An oil-sealed vacuum pump needs a tank on top of its iron casing, to hold the oil over the exhaust valves and catch what the gas throws up. Sizes are in mm from the centre of the casing's deck.
- Deck: 190 x 224, level, with eight M8 threads, 13 deep, at x = ±81 and y = ±29 and ±87.
- Valve plate on the deck: 132 x 194, 10 thick. It must stay free to lift out.
- Drain hole in the deck: 10 wide, at (-81, -61). The oil must be able to reach it.
- Charge: 2 L, which should stand about 58 above the tank's underside, at the middle of a sight glass of 30 x 6 on the -x side.
- A baffle inside reaches from x = -52 to 72, is 190 long and stands 102 high. It goes in from above.
- A removable lid closes the top, oil-tight.
- The inlet pipe's foot begins at x = -113, from y = -4 to 90.
- Atmospheric pressure, oil at up to 75 °C; 1,000 a year.

Walls, floor, screw columns and sight-glass boss all have to hold oil together. Cast in one piece they have no seams to leak, and at 1,000 a year the pattern pays. Grey iron also grows with the casing under it.

- **Size:** 208 x 256 x 139 mm. Inside, about 43,000 mm² x 48 mm of oil above the floor makes 2.06 L, less some 0.1 L for the parts standing in it. The baffle has 37 mm of air above it.
- **Floor:** 10 mm thick, spot-faced to 8 mm under the screw heads, with a window of 136 x 198 mm, so the valve plate lifts out past it. A notch leads from the window to the drain. Eight M8 screws clamp the floor to the deck over a gasket.
- **Rim:** the 6 mm wall widens inward to 11 mm to carry the lid's gasket. Six columns inside take the lid's M8 screws.
- **Sight glass:** its boss is faced at x = -113. An 18 mm window shows the oil from 49 to 67 mm.

The model, in CadQuery:

```python
"""Oil box."""

import cadquery as cq

CAST_STOCK = 3
SPOT_FACE = 2
DRAIN_X = -81
DRAIN_Y = -61
SQUEEZED = 0.8
SEAT_W = 132
SEAT_L = 194
SEAT_R = 8
BOX_W, BOX_L, BOX_H, BOX_R, BOX_WALL, BOX_FLOOR, BOX_TAPER = 208, 256, 139, 13, 6, 8, 3
BOX_RIM_W, BOX_RIM_H, COLUMN_R = 5, 10, 9  # inside
BOX_SCREWS = [(x, y) for x in (-81, 81) for y in (-87, -29, 29, 87)]
LID_SCREWS = [(x, y) for x in (-86, 86) for y in (-111, 0, 111)]
WINDOW, NOTCH_W, NOTCH_L, HEAD_SEAT_D, LID_THREAD_L = (SEAT_W + 4, SEAT_L + 4, SEAT_R + 2), 12, 20, 15, 18
SIGHT_Y, SIGHT_Z, SIGHT_FACE = -79, 58, -113
SIGHT_D = 50
SIGHT_PCD = 39
GLASS_D, GLASS_T, GLASS_PLAY, SIGHT_WINDOW, SIGHT_GASKET_T, SIGHT_WALL, SIGHT_THREAD_L = 30, 6, 1, 18, 2, 17, 9.5
SIGHT_AT, SIGHT_DEPTH = (SIGHT_FACE, SIGHT_Y, SIGHT_Z), GLASS_T + 2 * SQUEEZED * SIGHT_GASKET_T
SIGHT_BORES = ((GLASS_D + GLASS_PLAY, SIGHT_DEPTH), (SIGHT_WINDOW, SIGHT_WALL + 1))
PITCH = {4: 0.7, 6: 1, 8: 1.25}
CLEAR = {4: 4.5, 6: 6.6, 8: 9, 10: 11}


def outline(points):
    """A sketch through corners (u, v) or (u, v, radius)."""
    corners = [p[:2] for p in points]
    sketch = cq.Sketch().polygon(corners + corners[:1])
    for u, v, radius in (p for p in points if len(p) == 3):
        sketch = sketch.reset().vertices(cq.selectors.NearestToPointSelector((u, v, 0))).fillet(radius)
    return sketch.reset()


def pad(w, h, radius):
    return cq.Sketch().rect(w, h).vertices().fillet(radius).reset()


def raised(sketch, z):
    return sketch.moved(cq.Location(cq.Vector(0, 0, z)))


def tap(places, d, depth):
    """Blind threads at a workplane's points; their core holes run three pitches further."""
    pitch = PITCH[d]
    core, end = (d - pitch) / 2, depth + 3 * pitch
    thread = (
        cq.Workplane("XZ")
        .polyline([(0, 0), (d / 2, 0), (d / 2, depth), (core, depth), (core, end), (0, end + 0.6 * core)])
        .close()
        .revolve(360, (0, 0), (0, 1))
        .val()
    )
    return places.eachpoint(lambda loc: thread.moved(loc), True)


def box_room(inset, z, rim=0):
    """The oil box's inside, with a column at each lid screw."""
    w, l, r = BOX_W / 2 - BOX_WALL - inset - rim, BOX_L / 2 - BOX_WALL - inset - rim, COLUMN_R + inset
    x, y = LID_SCREWS[-1][0] - r, LID_SCREWS[-1][1] - r
    quarter = [(x, r, r - 1), (w, r, 5), (w, y, 5), (x, y, r - 1), (x, l, 5)]
    half = quarter + [(-u, v, radius) for u, v, radius in reversed(quarter)]
    return raised(outline(half + [(u, -v, radius) for u, v, radius in reversed(half)]), z)


def oil_box_casting():
    """Its rim widens inward for the lid's gasket; with stock on the floor, the rim and the sight glass's boss."""
    top, under, r, proud = BOX_H + CAST_STOCK, BOX_H - BOX_RIM_H, SIGHT_D / 2, -SIGHT_FACE - BOX_W / 2
    room = (
        cq.Workplane("XY")
        .placeSketch(
            box_room(BOX_TAPER, BOX_FLOOR + SPOT_FACE),
            box_room(0.5, under - 2 * BOX_RIM_W),
            box_room(0.3, under, BOX_RIM_W),
            box_room(0, top, BOX_RIM_W),
        )
        .loft(ruled=True)
        .faces("<Z")
        .edges()
        .fillet(3)
    )
    body = (
        cq.Workplane("XY")
        .placeSketch(*[
            raised(pad(BOX_W - 2 * inset, BOX_L - 2 * inset, BOX_R - inset), z)
            for inset, z in ((BOX_TAPER, -CAST_STOCK), (0, top))
        ])
        .loft(ruled=True)
        .faces("<Z")
        .edges()
        .fillet(2 * CAST_STOCK)
    )
    boss = (
        cq.Workplane(cq.Plane(SIGHT_AT, (0, 1, 0), (0, 0, -1)))
        .placeSketch(outline([
            (0, -SPOT_FACE), (r + 0.5, -SPOT_FACE), (r + 1.5, proud - 2, 8), (r + 8, proud + 4), (0, proud + 4),
        ]))
        .revolve(360, (0, 0), (0, 1))
    )
    return body.union(boss).cut(room)


box = oil_box_casting().intersect(
    cq.Workplane("XY").box(2 * BOX_W, 2 * BOX_L, BOX_H, centered=(True, True, False))
)

# The window round the valve seat, the notch over the drain, and the screw holes.
floor = BOX_FLOOR + SPOT_FACE
box = (
    box.cut(cq.Workplane("XY").placeSketch(pad(*WINDOW)).extrude(floor))
    .cut(
        cq.Workplane("XY")
        .center(DRAIN_X + NOTCH_L / 2, DRAIN_Y)
        .slot2D(NOTCH_L + NOTCH_W, NOTCH_W)
        .extrude(floor)
    )
    .cut(cq.Workplane("XY").pushPoints(BOX_SCREWS).circle(CLEAR[8] / 2).extrude(floor))
    .cut(
        cq.Workplane("XY", origin=(0, 0, BOX_FLOOR))
        .pushPoints(BOX_SCREWS)
        .circle(HEAD_SEAT_D / 2)
        .extrude(2 * SPOT_FACE)
    )
)

box = box.cut(cq.Workplane("YZ", origin=SIGHT_AT).circle(SIGHT_D).extrude(-SPOT_FACE))
for d, depth in SIGHT_BORES:
    box = box.cut(cq.Workplane("YZ", origin=SIGHT_AT).circle(d / 2).extrude(depth))

sight_screws = cq.Workplane("YZ", origin=SIGHT_AT).polarArray(SIGHT_PCD / 2, 90, 360, 3)
lid_screws = cq.Workplane(cq.Plane((0, 0, BOX_H), (1, 0, 0), (0, 0, -1))).pushPoints(LID_SCREWS)
box = box.cut(tap(sight_screws, 4, SIGHT_THREAD_L)).cut(tap(lid_screws, 8, LID_THREAD_L))

result = box
```
